A spring balancer hangs between two iron supports and rocks up to 17° either way as a robot arm moves, two shifts a day. Please design the pin on which each side turns; with two to a machine that makes 3,000 a year.

From the support's outer face inward, the pin passes a 45 mm bore 78 mm long, then a 2 mm gap, then enters a bronze bush in the balancer. The bush has 45 mm bore, 25 mm length, grease grooves and a closed floor behind it. The pin stays still and the bush turns. Each side carries 14 kN, square to the pin. The pin has to go in from outside with the balancer already in place, and the bush must be greased from there without taking anything apart.

Since the pin must enter from outside and stay still, it gets a head that is screwed to the support. The head is 100 mm across and 22 mm thick, with four counterbored holes for M8 screws on a 74 mm circle.

The journal is 104 mm long. The bush's floor is at 105, so 1 mm stays free for grease. Its diameter is 44.95 mm, which gives 0.05 mm of play in bore and bush. Over 24 mm of contact the 14 kN presses with 13 MPa. The bending lever to the support is only 14 mm, so the stress is about 22 MPa. Wear matters more than strength, and the C45 journal is hardened and ground.

A 9 mm hole runs through the whole pin, with an M10 x 1 thread in the head for a grease nipple. Grease comes out at the closed floor and has to return along the bush's grooves, so it passes the whole contact.

The part in CadQuery (millimetres):

```python
"""Trunnion pin."""

import cadquery as cq

CLEAR = {3: 3.4, 4: 4.5, 5: 5.5, 6: 6.6, 8: 9, 10: 11, 12: 13.5, 16: 17.5, 20: 22}

BALANCER_Y = 120
PLATE_OUTER = 358
TRUNNION_PIN, TRUNNION_HEAD, TRUNNION_HOLES, TRUNNION_BUSH = 45, (100, 22), (74, 4, 45), (55, 25)
TRUNNION_PLAY = 0.05
COLLAR_FLAT = 158

TRUNNION_TIP = BALANCER_Y + COLLAR_FLAT - TRUNNION_BUSH[1] + 1 - PLATE_OUTER


def make_trunnion_pin():
    """Grease goes through it to the floor of the bush, and out along the bush's grooves."""
    journal = TRUNNION_PIN - TRUNNION_PLAY
    pcd, count, start = TRUNNION_HOLES
    shank = (
        cq.Workplane("XY")
        .circle(journal / 2)
        .extrude(TRUNNION_TIP)
        .faces("<Z")
        .edges()
        .chamfer(1)
    )
    head = (
        cq.Workplane("XY")
        .circle(TRUNNION_HEAD[0] / 2)
        .extrude(TRUNNION_HEAD[1])
        .faces(">Z")
        .edges()
        .fillet(5)
        .faces("<Z")
        .edges()
        .chamfer(0.5)
    )
    pin = head.union(shank)
    top = cq.Plane(origin=(0, 0, TRUNNION_HEAD[1]))
    pin = (
        cq.Workplane(top)
        .add(pin)
        .polarArray(pcd / 2, start, 360, count)
        .cboreHole(CLEAR[8], 15, 10)
    )
    # M10 x 1 thread at the mouth of the grease bore
    return cq.Workplane(top).add(pin).pushPoints([(0, 0)]).cboreHole(9, 10, 10)


result = make_trunnion_pin()
```
